When a tripped breaker is reset, the handle's steel arm pushes a pivoted lever back until it latches. Please design the cross pin that does the pushing and that also ends the handle's stroke.

Distances from the mechanism's centre plane, each way:
- lever: 3.04 mm thick, on the centre plane; the pin slides along its ramp;
- legs of the handle arm: inner faces at 16.3 mm, outer at 17.82 mm, with 5.1 mm holes for the pin;
- side plates: from 18.0 to 19.52 mm. At the end of the stroke the pin's ends land on their upper edges, which will be cut to suit;
- moulded walls: 20.8 mm.

A user may lean on the handle with 150 N. That puts about 420 N on the middle of the pin, or 270 N on each end at the stop. It must not work loose in 5,000 operations. One per breaker, 60,000 a year.

Both jobs fit on one headed pin: the shank pushes the lever and the heads strike the side plates.

The shank is 5 mm, to suit the holes. With 420 N at mid-span between the legs, the moment is 420 × 34.1/4 = 3,580 N·mm, which gives about 290 MPa. That is too much for soft wire, so I use a boron bolt steel, ordered as drawn wire with a yield strength of at least 400 MPa. Heading works only the ends, so the middle of the shank must have its strength from the drawing.

The heads are 7.5 mm across and 2 mm thick. They bear on the legs' outer faces and reach from 17.8 to 19.8 mm, so they cover the full thickness of the side plates and stay 1 mm clear of the walls. 

One head is made in the cold header. The other is formed in place once the pin is through both legs, which locks it without a clip. Zinc plated.

The part in OpenSCAD (millimetres):

```openscad
// Reset pin.

$fn = 96;

THIN = 1.52;
PIN = 5;
HEAD = [7.5, 2];  // diameter, height
ARM_HALF = 16.3;

// A rivet's head, under the given face.
module made_head(face) {
    translate([0, 0, -face - HEAD[1]])
        cylinder(d = HEAD[0], h = HEAD[1]);
}

module both_ends() {
    for (end = [0, 1])
        mirror([0, 0, end])
            children();
}

union() {
    // The shank runs halfway into each head.
    cylinder(d = PIN, h = 2 * (ARM_HALF + THIN) + HEAD[1], center = true);
    both_ends()
        made_head(ARM_HALF + THIN);
}
```
